In a telescopic arm, a row of gears passes motion from one end to the other. I need the gear for the places in between, which only hands the motion on.

It meshes on both sides with gears of module 2, 20 teeth and 20° pressure angle, 12 mm wide, at 40 mm centres. It turns freely on a fixed 15 mm stud, in two 6802 ball bearings (15 × 24 × 5 mm) with a 2 mm spacer between their inner rings. The tips of a toothed rack pass 26.7 mm from its axis without touching.

The tooth load is 100 N, and 600 N if the arm jams and takes the drive's whole peak. It runs both ways and reverses at every stroke, so play adds up along the row. The bearings' thin rings must not be squeezed. Production needs 1,800 a year.

Equal gears at 40 mm centres fix the teeth: module 2, 20 teeth, 44 mm over the tips, which clears the rack by 4.7 mm. The face is 12 mm wide, the same as its neighbours. I thin the teeth by only 0.1 mm, since the play of several meshes adds up.

A jam puts 600 N on a tooth, about 80 MPa at its root, so wear decides the material, not strength. C45 is turned, hobbed and hardened.

Both bearings sit inside the gear, one pressed in from each face against a rib 2 mm wide. The tooth load then falls midway between them and doesn't tilt the gear. The rib's 22 mm bore touches only the outer rings; the spacer fills the gap between the inner ones.

The seats are 23.99 mm, a light press that doesn't squeeze the thin rings. They are ground last, after hardening, so that they run true with the teeth. About 5.5 mm of steel remains under the tooth roots.

The part in build123d (millimetres):

```python
"""Idler pinion. A ball bearing is pressed in from either side against the rib, so that the tooth load lies between them."""

import math
from build123d import *

LEAD_IN = 0.5
BEARINGS = {6205: (25, 33.6, 52, 15), 2205: (25, 33.6, 52, 18), 6003: (17, 22.8, 35, 10), 6802: (15, 17.9, 24, 5), "F6802": (15, 17.9, 24, 5)}  # bore, inner ring, outside, width
TIGHT = 0.01
MODULE = 2
PINION_TEETH = 20
GEAR_W = 12
BACKLASH = 0.1
IDLER_RIB_D = 22
DOUBLER_BORE, _, DOUBLER_BEARING_D, DOUBLER_BEARING_W = BEARINGS[6802]
DOUBLER_SEAT = DOUBLER_BEARING_D - TIGHT
LOW = (Align.CENTER, Align.CENTER, Align.MIN)
CUT = Mode.SUBTRACT


def aim(point, way, side=None):
    """A place whose z points along way; its x points up, unless side says otherwise."""
    return Plane(point, x_dir=side or ((1, 0, 0) if way[2] else (0, 0, 1)), z_dir=way).location


def drill(points, way, d, depth, point=True):
    """Holes that run from points along way; a blind one ends in the drill's cone."""
    with Locations(*[aim(p, way) for p in points]):
        Cylinder(d / 2, depth, align=LOW, mode=CUT)
        if point:
            with Locations((0, 0, depth)):
                Cone(d / 2, 0, 0.3 * d, align=LOW, mode=CUT)


def lead_in(points, way, d):
    """Chamfers the mouths of bores that take a bearing, a bush or a shaft."""
    with Locations(*[aim(p, way) for p in points]):
        Cone(d / 2 + LEAD_IN, d / 2 - LEAD_IN, 2 * LEAD_IN, align=LOW, mode=CUT)


def toothed_blank(teeth):
    """Involute teeth of 20 degrees, with a tooth on the x axis."""
    pressure, r = math.radians(20), MODULE * teeth / 2
    base, tip, root = r * math.cos(pressure), r + MODULE, r - 1.25 * MODULE
    involute = lambda a: math.tan(a) - a
    half = lambda at: (math.pi * MODULE / 2 - BACKLASH) / (2 * r) + involute(pressure) - involute(math.acos(min(base / at, 1)))
    polar = lambda at, a: (at * math.cos(a), at * math.sin(a))
    foot, step = root + 0.4 * MODULE, 2 * math.pi / teeth
    radii = [foot, (foot + tip) / 2, tip]
    with BuildPart() as gear:
        with BuildSketch():
            with BuildLine():
                for a in (k * step for k in range(teeth)):
                    toe = half(foot) + 0.25 * MODULE / root
                    Polyline(polar(root, a - step + toe), polar(root, a - toe), polar(foot, a - half(foot)))
                    ThreePointArc(*[polar(at, a - half(at)) for at in radii])
                    ThreePointArc(polar(tip, a - half(tip)), polar(tip, a), polar(tip, a + half(tip)))
                    ThreePointArc(*[polar(at, a + half(at)) for at in radii[::-1]])
                    Line(polar(foot, a + half(foot)), polar(root, a + toe))
            make_face()
        extrude(amount=GEAR_W)
    return gear.part


blank = toothed_blank(PINION_TEETH)
with BuildPart() as idler:
    add(blank)
    drill([(0, 0, 0)], (0, 0, 1), IDLER_RIB_D, GEAR_W, point=False)
    for face, way in ((0, 1), (GEAR_W, -1)):
        drill([(0, 0, face)], (0, 0, way), DOUBLER_SEAT, DOUBLER_BEARING_W, point=False)
        lead_in([(0, 0, face)], (0, 0, way), DOUBLER_SEAT)

result = idler.part
```
